Between the friction plates of a wet clutch lie other plates that turn with the drum and slide along it; each takes up to 170 N m from linings that span radius 48 to 57.5 mm, under 13.6 kN of clamp. The drum has 32 spline spaces, 4 mm wide at their flat bottoms, 61.4 mm from the axis, which widen inward at 30° a side to lands at radius 58.6 mm, and a toothed sleeve of 93 mm outside diameter turns inside the plates. The lowest plate is pushed by a piston rim only 1 mm wide, at radius 53.4 to 54.4 mm, shift heat has to go into these plates, and with three to a clutch we need 900,000 a year.

Everything about this plate suits one press stroke: a flat disc in C45, with bore and teeth cut together in a compound die and then tumbled.

Its thickness is 3.5 mm. The piston's narrow rim would load a thin plate in a line, whereas 3.5 mm spreads the force across most of the lining's width. At about 112 g, each plate also takes up shift heat. The cost is mass, about a third of a kilogram for the three.

The 32 teeth follow the drum's flanks with about 0.4 mm of backlash, so the plate slides freely. They reach radius 61 mm, 0.4 mm short of the drum. Torque is easy on them: 170 N m at about 60 mm radius is 2.8 kN, or 89 N a tooth. Corners are rounded to 0.7 mm. The 95 mm bore clears the sleeve by 1 mm and still covers the whole lining.

CAD program (FreeCAD, mm):

```python
"""Separator plate."""

from math import cos, degrees, radians, sin

import FreeCAD as App
import Part
from FreeCAD import Vector

TEETH = 32
PACK_IN_R = 47.5
SEPARATOR_T = 3.5
OUTER_TOOTH = [(58.3, 7.3), (61, 4.2)]  # flank from root to tip: radius, width; 0.35 of backlash in the drum
TOOTH_FILLET = 0.7


def polar(r, angle):
    return Vector(r * cos(radians(angle)), r * sin(radians(angle)), 0)


def toothed(flank, count=TEETH):
    """The corners of a toothed outline, with a tooth on +x."""
    side = [(r, degrees(w / r / 2)) for r, w in flank]
    tooth = [(r, -a) for r, a in side] + side[::-1]
    return [polar(r, a + 360 / count * k) for k in range(count) for r, a in tooth]


thickness = SEPARATOR_T

corners = toothed(OUTER_TOOTH)
outline = Part.makePolygon(corners + corners[:1])
plate = Part.Face(outline).extrude(Vector(0, 0, thickness))

upright = [e for e in plate.Edges if e.BoundBox.ZLength > thickness / 2]
plate = plate.makeFillet(TOOTH_FILLET, upright)

plate = plate.cut(Part.makeCylinder(PACK_IN_R, thickness))

result = plate
Part.show(result)
```
